In a small wheel gearbox this double gear takes the drive from a pinion and passes it to the gear on the wheel's axle. It turns freely on a fixed 2 mm steel pin. Datum: the face of its larger gear, z toward the smaller one, in mm.

- Driving pinion: module 0.5, 12 teeth, shift +0.3, axis 15 away, z −0.5 to 3.5.
- Driven gear: module 0.8, 38 teeth, shift −0.3, axis 20 away, z 3.7 to 8.7.
- All teeth 20°, 0.12 backlash a pair. The driving pinion and the driven gear are acetal.
- A neighbouring gear ends at z −0.5.
- Pin bosses, 3.8 across, end at z −0.2 and z 8.0. A wall lies at z 9.5.
- Load: 0.55 N m at the driven gear when stalled, 0.12 N m in use; about 270 rpm.
- It should run quietly with little grease.
- 200,000 a year.

The centres settle the teeth: 2 × 15 / 0.5 − 12 = 48 on the large gear and 2 × 20 / 0.8 − 38 = 12 on the small one. The small gear takes a shift of +0.3, which just avoids undercut at 12 teeth.

Acetal runs quietly on the steel pin with little grease, and one moulding keeps both gears in line. The mating gears are acetal too, and such a pair wears and can squeak when dry, so the teeth get a thin coat of grease at assembly. At stall the small teeth carry 0.55 / 0.0152 = 36 N. Over the 5 mm mesh, with a form factor of 0.3, that is 30 MPa; in use it is under 7.

The large gear is 3 mm wide. The small one runs on to z 9.3, past the whole mesh and 0.2 mm short of the wall. One pin boss would be in its way, so its end has a recess 4.4 mm wide and 1.5 mm deep. That leaves 1.8 mm of plastic under the tooth roots. The bore is 2.15 mm, for a free fit on the pin.

CAD program (CadQuery, mm):

```python
"""Second gear."""

import math
import cadquery as cq

WHEEL_STAGES = [(0.5, 10, 50, 0.4), (0.5, 12, 48, 0.3), (0.8, 12, 38, 0.3)]  # module, pinion, wheel, shift
SECOND_GEAR_Z, SECOND_GEAR_L, PIN_BOSS, PIN_BOSS_Z = 6.5, 9.3, 3.8, 14.5  # both Z are heights in the gearbox, where this gear's datum lies at 6.5; the pin boss that ends at 14.5 reaches into the recess
BACKLASH = 0.12


def polar(r, angle):
    return r * math.cos(math.radians(angle)), r * math.sin(math.radians(angle))


def teeth(z, module, count, shift, phase):
    """An involute spur gear of 20 degrees, with the middle of a tooth at the angle phase."""
    pressure, pitch = math.radians(20), module * count / 2
    base, root, tip = pitch * math.cos(pressure), pitch + module * (shift - 1.25), pitch + module * (shift + 1)
    thick = module * (math.pi / 2 + 2 * shift * math.tan(pressure)) - BACKLASH / 2
    flank = []
    for r in (base, (2 * base + tip) / 3, tip):
        roll = math.acos(base / r)
        flank.append((r, math.degrees(thick / 2 / pitch + math.tan(pressure) - pressure - math.tan(roll) + roll)))
    outline = cq.Workplane("XY", origin=(0, 0, z))
    for k in range(count):
        mid = phase + 360 * k / count
        up, down = [polar(r, mid - a) for r, a in flank], [polar(r, mid + a) for r, a in flank[::-1]]
        before, after = polar(root, mid - flank[0][1]), polar(root, mid + flank[0][1])
        outline = outline.lineTo(*before) if k else outline.moveTo(*before)
        outline = (
            outline.lineTo(*up[0])
            .threePointArc(up[1], up[2])
            .lineTo(*down[0])
            .threePointArc(down[1], down[2])
            .lineTo(*after)
        )
    return outline.close()


def pinion_teeth(z, stage, toward=0):
    return teeth(z, stage[0], stage[1], stage[3], toward)


def wheel_teeth(z, stage, toward=180):
    return teeth(z, stage[0], stage[2], -stage[3], toward + 180 / stage[2])


def double_gear(wheel_stage, pinion_stage, face, length):
    wheel = wheel_teeth(0, wheel_stage).extrude(face)
    pinion = pinion_teeth(face, pinion_stage).extrude(length - face)
    return wheel.union(pinion)


recess = SECOND_GEAR_L - (PIN_BOSS_Z - SECOND_GEAR_Z - 0.2)

result = (
    double_gear(WHEEL_STAGES[1], WHEEL_STAGES[2], 3, SECOND_GEAR_L)
    .faces(">Z")
    .workplane(origin=(0, 0, SECOND_GEAR_L))
    .cboreHole(2.15, PIN_BOSS + 0.6, recess)
)
```
